The wooden main blades of an unmanned helicopter each hang on one bolt. A plate on the upper and the lower face of the root helps to pass the pull from the wood to that bolt. Positions are from the bolt's axis, outwards along the blade.

- The root is pine, 17.4 mm thick and 38 mm wide at the bolt, flat on both faces as far as 70 mm out. It ends 16 mm inboard.
- A steel bush of 13.96 mm passes through blade and plates.
- A steel strip in the blade's middle has 4.1 mm holes at 30 and 56 mm, 6.5 mm to each side.
- A friction washer of 30 mm lies on the plate, inside a fork with a 26.56 mm gap.
- The blade pulls 8.1 kN. The strip should carry it, but the two plates must hold if it does not.
- Outdoors, with spray. 400 a year.

If the steel strip fails, each plate takes half of 8.1 kN, about 4 kN. I cut it from 2.28 mm 7075 sheet, 30 mm wide like the washer that lies on it. Beside the 14 mm bush hole, 16 × 2.28 mm is left, so the stress is 111 MPa. That is low for this alloy and leaves room for fatigue.

The wood is the weaker side. Outboard of the bush the plate covers about 1,750 mm², so epoxy and pine see some 2.3 MPa of shear. That is why it runs out to 70 mm. Its outer corners have a 13 mm radius, which makes the end nearly round and avoids a hard straight edge across the grain.

Four 4 mm rivets through plates, wood and strip back up the glue. Their holes are countersunk, so the outer face stays smooth. The plate is painted like the blade, and the bush hole is reamed after laser cutting.

The part in FreeCAD (millimetres):

```python
"""Root plate."""

import FreeCAD as App
import Part
from FreeCAD import Vector

SHEET = 2.28
ROTOR_RADIUS = 1200
BLADE_BOLT = 138
BLADE_ROWS = [(-16, -19, 38, 24, 18), (24, -19, 38, 24, 18), (125, -29, 105, 14, 1), (1030, -29, 105, 12.6, 1), (1052, -22, 98, 11, 1),
              (ROTOR_RADIUS - BLADE_BOLT, -5, 78, 8, 1)]  # from the bolt: x, leading edge, chord, thickness, trailing edge
ROOT_PLATE = (70, 30)
ROOT_BUSH = 14
ROOT_RIVETS = [(x, y) for x in (30, 56) for y in (-6.5, 6.5)]


def slab(corners, low, high):
    """An outline through corners (u, v, radius), extruded from low to high."""
    points = [Vector(u, v, low) for u, v, radius in corners]
    shape = Part.Face(Part.makePolygon(points + points[:1])).extrude(Vector(0, 0, high - low))
    for u, v, radius in corners:
        middle = Vector(u, v, (low + high) / 2)
        shape = shape.makeFillet(radius, [e for e in shape.Edges if (e.CenterOfMass - middle).Length < 1e-4])
    return shape


def drill(shape, places, d, depth, lead=0):
    """Holes that go down from their places, with a lead-in at the mouth."""
    for x, y, z in places:
        shape = shape.cut(Part.makeCylinder(d / 2, depth, Vector(x, y, z - depth)))
        if lead:
            shape = shape.cut(Part.makeCone(d / 2, d / 2 + lead, lead, Vector(x, y, z - lead)))
    return shape


def on(points, z):
    return [(x, y, z) for x, y in points]


def root_plate(corners, thick, hole, rivets, d):
    """Bonded and riveted to each face of a blade's root"""
    plate = slab(corners, 0, thick)
    plate = drill(plate, [(0, 0, thick)], hole, thick)
    return drill(plate, on(rivets, thick), d + 0.1, thick, 0.3 * d)


(end, wide), heel = ROOT_PLATE, BLADE_ROWS[0][0]

result = root_plate([(heel, -wide / 2, 6), (end, -wide / 2, 13), (end, wide / 2, 13), (heel, wide / 2, 6)], SHEET, ROOT_BUSH, ROOT_RIVETS, 4)
Part.show(result)
```
